A robot's drive wheel sits on a swinging arm, pressed down by a coil spring under the floor plate. We need the piece that keeps this spring in line and stops the arm at both ends of its ±3.5° swing. Measured down from the plate's underside, the arm's tail lies level between 67 and 87 mm and has a 15 mm hole on the spring's axis; its pivot is 260 mm away and 90 mm down. The spring has a bore of 25. The plate offers a clearance hole for M8, and an M6 washer of 18 mm is available as the lower stop. The upper stop may take 850 N, and the lower one 230 N when the robot is lifted. Eighty a year.

One turned pin does all three jobs. Its upper part is 22 mm in diameter, which leaves 1.5 mm to the spring all round. It ends in a shoulder that the rising arm meets. The contact edge is 271 mm from the pivot, so the tail has risen 271 × tan 3.5° = 16.6 mm there, and the shoulder lies 67 − 16.6 = 50.4 mm down.

Below it a 10 mm stem passes through the tail's hole. The tail shifts about 2 mm sideways as it swings, and the stem has 2.5. It ends at 103.4 mm, where the washer catches the dropping arm.

C45 stands up to the rubbing coils and the knocks. The tail meets the shoulder tilted by 3.5°, so the 850 N bears on the far edge alone, never on the whole ring. The arm's aluminium 6061-T6 yields first, at about 275 MPa: it needs 850 / 275 = 3.1 mm², a sliver 0.6 mm wide, and the edge sinks in by 0.6 × tan 3.5° = 0.04 mm, which the stop can spare. The pin is turned from bar, tapped M8 above for the plate's screw and M6 below for the washer's, and blackened.

The part in CadQuery (millimetres):

```python
"""Spring guide. Centres the spring and stops the arm both ways; the floor plate lies on z = 0."""

import math
import cadquery as cq

FLOOR_Z = 145
ARM_SWING = 3.5
PIVOT_Y, PIVOT_Z, SPRING_Y = 225, 55, -35  # a low pivot, so that driving takes little load off the tyre
ARM_TAIL = (78, 58)
GUIDE_D = 22
GUIDE_STEM = 10
WASHER = (6.4, 18, 1.6)
LEAD = 0.5
PITCH = {2.5: 0.45, 3: 0.5, 4: 0.7, 5: 0.8, 6: 1, 8: 1.25, 10: 1.5, 12: 1.75}
SIDES = (1, -1)


def tapped(m, bite):
    """The diameter and depth of a blind tapped hole that takes a screw so far."""
    return m, math.ceil(2 * (bite + 3.1 * PITCH[m])) / 2


def guide_stops():
    """Heights at which the arm's tail meets the guide's shoulder and its washer."""
    swing, reach = math.radians(ARM_SWING), PIVOT_Y - SPRING_Y
    return [PIVOT_Z + way * (reach + d / 2) * math.tan(swing) + (face - PIVOT_Z) / math.cos(swing) for way, face, d in zip(SIDES, ARM_TAIL, (GUIDE_D, WASHER[1]))]


shoulder, end = (round(z - FLOOR_Z, 1) for z in guide_stops())
guide = (
    cq.Workplane("XY")
    .circle(GUIDE_D / 2)
    .extrude(shoulder)
    .faces("<Z")
    .workplane()
    .circle(GUIDE_STEM / 2)
    .extrude(shoulder - end)
    .faces("<Z or >Z")
    .edges()
    .chamfer(LEAD)
    .faces(">Z")
    .workplane()
    .hole(*tapped(8, 10))
    .faces("<Z")
    .workplane()
    .hole(*tapped(6, 8.5))
)

result = guide
```
